On the sitter's side of a chair's steel side plate, the tail of a sliding bar and a large window in the plate must be covered against fingers and clothes. Measure aft and up from a threaded post 50 mm long on that plate; a second one stands at (135, 70) mm. The window lies between −2 and +140 mm aft, and between −24 and +74 mm up. The bar slides in a tube 25 mm wide and 20 mm high that lies against the plate, centred at +16 mm and ending at −13 mm; the bar's tail reaches 140 mm aft. Pull knobs at (−45, 16) and (−18, 96), up to 24 mm across, must stay free. A frame tube's top is at −30 mm, an armrest plate's underside at +119 mm. 100 a year.

The cover is a deep shell with low loads, so ABS is vacuum-formed over a raised tool, trimmed and drilled. The formed surface is twice the footprint, so the sheet is 4 mm thick to leave 2 mm on average. At 52 mm deep its inner face rests on the two posts, and 4.5 mm holes there take M4 screws, so it comes off for service.

The rim keeps 5 mm above the frame tube and 3 mm below the armrest plate. Its front edge slants aft as it rises and passes behind both knobs. The rear corner bulges to clear the bar's tail.

The guide tube has to enter through the front wall. A notch 24 mm high and 26 mm deep leaves 2 mm above and below it and 1 mm at its face. The walls lean by 5 to 8 mm over the depth for release, and the edges are rounded to 7 mm, since they face the sitter.

The model, in CadQuery:

```python
"""Left inner rear cover. Its front wall is notched for the bar's guide tube.
x points aft and y up; the post that the brief measures from stands at (240, 590). z = 0 is the side plate, and the cover reaches to z = -52, toward the sitter."""

from math import hypot
import cadquery as cq

CLEAR = {3: 3.4, 4: 4.5, 5: 5.5, 6: 6.6, 8: 9}  # clearance holes
HIP_GUIDE = (25, 20, 2)
GATE_Z = 606
GATE_PLAY = 0.25
HIP_BAR_Z = GATE_Z + GATE_PLAY
WALL, RIM_GAP = 2, 0.4
INNER_REAR = ([(200, 565, 12), (362, 565, 30), (398, 610, 40), (411, 706, 12), (262, 706, 12)], (6, 6, 5, 5, 8), 52, 7)
INNER_REAR_POSTS = [(240, 590), (375, 660)]


def inset(corners, by):
    """The corners of an anticlockwise outline whose sides have moved in, each by its own amount."""
    points = [cq.Vector(*c[:2]) for c in corners]
    ways = [(b - a).normalized() for a, b in zip(points, points[1:] + points[:1])]
    moved = []
    for k, p in enumerate(points):
        a, b = ways[k - 1], ways[k]
        turn = a.cross(b).z
        p = p + (b * by[k - 1] - a * by[k]) * (1 / turn)
        moved.append((p.x, p.y))
    return moved


def dome(rim, lean, depth, edge, wall=0, below=0):
    """A drafted body on z = 0 with round corners and edges; with wall, the room inside a shell of that shape."""
    low, high = -below, depth - wall
    feet, heads = (
        inset(rim, [a * z / depth + wall * hypot(1, a / depth) for a in lean])
        for z in (low, high)
    )
    body = (
        cq.Workplane("XY", origin=(0, 0, low))
        .polyline(feet).close()
        .workplane(offset=high - low)
        .polyline(heads).close()
        .loft(ruled=True)
    )
    for corner, foot, head in zip(rim, feet, heads):
        middle = ((foot[0] + head[0]) / 2, (foot[1] + head[1]) / 2, (low + high) / 2)
        body = body.edges(cq.selectors.NearestToPointSelector(middle)).fillet(corner[2] - wall)
    return body.faces(">Z").edges().fillet(edge - wall)


GUIDE_NOTCH = ((205, 235), HIP_GUIDE[1] + 4, HIP_GUIDE[0] + 1)  # from and to, width and depth

(front, rear), wide, deep = GUIDE_NOTCH

# A formed cover, trimmed just clear of z = 0
cover = dome(*INNER_REAR).cut(dome(*INNER_REAR, wall=WALL, below=1))
cover = cover.cut(cq.Workplane("XY", origin=(0, 0, RIM_GAP)).rect(2000, 2000).extrude(-1))

posts = cq.Workplane("XY").pushPoints(INNER_REAR_POSTS).circle(CLEAR[4] / 2).extrude(100)
notch = cq.Workplane("XY", origin=(front, HIP_BAR_Z - wide / 2, 0)).box(rear - front, wide, deep, centered=False)

result = cover.cut(posts).cut(notch).mirror("XY")
```
